- Job: the finger piece at the rear of a blood-drawing needle. It holds a sliding needle shield in place until finger and thumb release it, then draws the needle back into the shield.
- Datum: the shield's rear rim, on the needle's axis.
- Shield: rear box 8 wide, 5 high, with 0.6 mm side walls. Its pocket is 6.8 wide, 3.3 high and 2.8 deep, open to the rear. Each side wall has a window from 0.9 to 2.5 mm ahead of the rim.
- Needle hub: its tail, 3.1 mm round with side flats 2.5 apart, ends 4 mm behind the rim. Bonded.
- Soft PVC tubing, 2.4 × 1.2 mm, leaves rearward on the axis. Bonded.
- Skin lies 3.5 mm from the axis.
- Holds 1 N of rearward push; releases at 8 N of squeeze or less.
- Carries blood, which should be visible; ethylene oxide sterilised.
- 5 million a year.

Holding and releasing call for springs, and at this volume they are best moulded in. Clear ABS is tough enough for that, and shows the blood.

Two side arms carry ribbed pads, 9.4 mm across. Each arm bends at a neck about 0.85 mm thick and 3.4 mm high, and its slot ends round to spare the root. I estimate 4 N a pad at full squeeze, to be tested. The tapered nose of the core between the arms stops them there.

The hooks enter the pocket and stand in the windows, where each overlaps the side wall by 0.4 mm, with 0.2 mm of end play. Their fronts are ramped so that they click in, and their catches are square.

The hub's seat follows the flatted tail with 0.06 mm a side for glue. A 0.9 mm partition with a 1.2 mm hole separates it from the tubing's socket, which narrows from 2.3 to 2.2 mm and so grips the tube behind a short lead-in. A core pin from each end forms the two seats. The body is 5.1 mm high and stays clear of the skin.

CAD program (CadQuery, mm):

```python
"""Grip. X is the needle's axis, +X toward its point; the shield's rear rim is at x = -34."""

import cadquery as cq

GLUE_GAP, LEAD_IN = 0.12, 0.3  # play of the hub's bonded seat, and chamfer of the seats
BLEND = 0.3  # half the radius round the rear end
STEM_D = 3.1
HUB_L = 38
STEM_FLATS = 2.5
SHIELD_REAR = -34
BOX_W = 8
BOX_WALL = 0.6
WINDOW_REAR = -33.1
ARM_ROOT, GRIP_END, TAIL_W = -40, -43.2, (6, 4.4)
GRIP_H, CORE_W, PARTITION_T = 5.1, 4.5, 0.9
CORE = [(SHIELD_REAR, 3.5), (-35.2, CORE_W), (-HUB_L, CORE_W), (ARM_ROOT, 3.8)]  # x, width
ARM_T = 0.9
ARM_H = 3.4
ARM_GAP = 0.2
SLOT_R = 0.25
NECK_START, NECK_END = (-41.4, 2.65), (-37.6, 3.7)  # outside on the tail, inside under the pad
PAD_X, PAD_Y, PAD_R, PAD_RIB, PAD_RIBS = (-37.8, -35), 4.55, 1.2, 0.6, 3
HOOK_H, HOOK_L, HOOK_LAND, HOOK_CATCH, HOOK_PLAY, HOOK_END_PLAY = 2.2, 1.3, 0.3, 0.4, 0.1, 0.2
TUBE_D = 2.4
TUBE_BORE = 1.2
TUBE_GRIP = (0.1, 0.2)
TUBE_START = -HUB_L - PARTITION_T


def turned(profile):
    """Revolves a row of (x, diameter) points about X."""
    points = [(profile[0][0], 0), *[(x, d / 2) for x, d in profile], (profile[-1][0], 0)]
    return cq.Workplane("XY").polyline(points).close().revolve(360, (0, 0, 0), (1, 0, 0))


def section(x, width, radius):
    """A rounded rectangle across the grip at x, for a YZ workplane."""
    return cq.Sketch().rect(width, GRIP_H).vertices().fillet(radius).moved(cq.Location((0, 0, x)))


def tube_socket(mouth, floor):
    """A lead-in, then a drafted bore that is tight on the tubing all the way down."""
    return [(mouth, TUBE_D + LEAD_IN), (mouth + LEAD_IN, TUBE_D - TUBE_GRIP[0]), (floor, TUBE_D - TUBE_GRIP[1])]


def grip_front_room():
    """The seat of the hub's flatted tail, and the passage through the partition behind it."""
    seat = STEM_D + GLUE_GAP
    room = turned([(SHIELD_REAR, seat + LEAD_IN), (SHIELD_REAR - LEAD_IN, seat), (-HUB_L, seat), (-HUB_L, TUBE_BORE), (TUBE_START, TUBE_BORE)])
    return room.intersect(cq.Workplane("XY").box(-2 * GRIP_END, STEM_FLATS + GLUE_GAP, GRIP_H))


slot, shank = CORE[-1][1] / 2 + SLOT_R, BOX_W / 2 - BOX_WALL - HOOK_PLAY
shoulder, catch, barb = SHIELD_REAR - ARM_GAP, WINDOW_REAR + HOOK_END_PLAY, shank + HOOK_PLAY + HOOK_CATCH

# Two arms, each a long springy neck and a ribbed finger pad
arm = (
    cq.Workplane("XY", origin=(0, 0, -ARM_H / 2))
    .polyline([NECK_START, (ARM_ROOT, slot), (ARM_ROOT, slot + SLOT_R), NECK_END, (PAD_X[1] - ARM_T, PAD_Y - ARM_T), (shoulder, shank - ARM_T),
               (shoulder, BOX_W / 2), (PAD_X[1], PAD_Y), (PAD_X[0], PAD_Y)])
    .close()
    .extrude(ARM_H)
    .edges("|Z").edges(">Y").fillet(PAD_R)
)
ribs = (
    cq.Workplane("XY", origin=(sum(PAD_X) / 2, PAD_Y - PAD_RIB / 4, -ARM_H / 2))
    .rarray(1.5 * PAD_RIB, 1, PAD_RIBS, 1)
    .circle(PAD_RIB / 2)
    .extrude(ARM_H)
)
arm = arm.union(ribs)
envelope = (
    cq.Workplane("YZ")
    .placeSketch(section(GRIP_END, 2 * PAD_Y + PAD_RIB, 1.8))
    .extrude(SHIELD_REAR - GRIP_END)
)
grip = arm.union(arm.mirror("XZ")).intersect(envelope)

# Hooks, with a ramp in front and a square catch behind
hook = (
    cq.Workplane("XY", origin=(0, 0, -HOOK_H / 2))
    .polyline([(shoulder, shank - ARM_T), (catch, shank - ARM_T), (catch + HOOK_L, shank - ARM_T + LEAD_IN), (catch + HOOK_L, shank),
               (catch + HOOK_LAND, barb), (catch, barb), (catch, shank), (shoulder, shank)])
    .close()
    .extrude(HOOK_H)
)
grip = grip.union(hook).union(hook.mirror("XZ"))

# Core, whose nose stops the squeezed arms, and tail
core = cq.Workplane("YZ").placeSketch(*[section(x, width, 1) for x, width in CORE]).loft(ruled=True)
tail = (
    cq.Workplane("YZ")
    .placeSketch(section(ARM_ROOT, TAIL_W[0], 0.6), section(GRIP_END, TAIL_W[1], 1.4))
    .loft()
)
grip = grip.union(core).union(tail)
grip = grip.faces("<X").edges().fillet(2 * BLEND)

# The slot under each arm ends round
slot_ends = (
    cq.Workplane("XY", origin=(0, 0, -GRIP_H / 2))
    .pushPoints([(ARM_ROOT, side * slot) for side in (1, -1)])
    .circle(SLOT_R)
    .extrude(GRIP_H)
)
grip = grip.cut(slot_ends).cut(grip_front_room()).cut(turned(tube_socket(GRIP_END, TUBE_START)))

result = grip
```
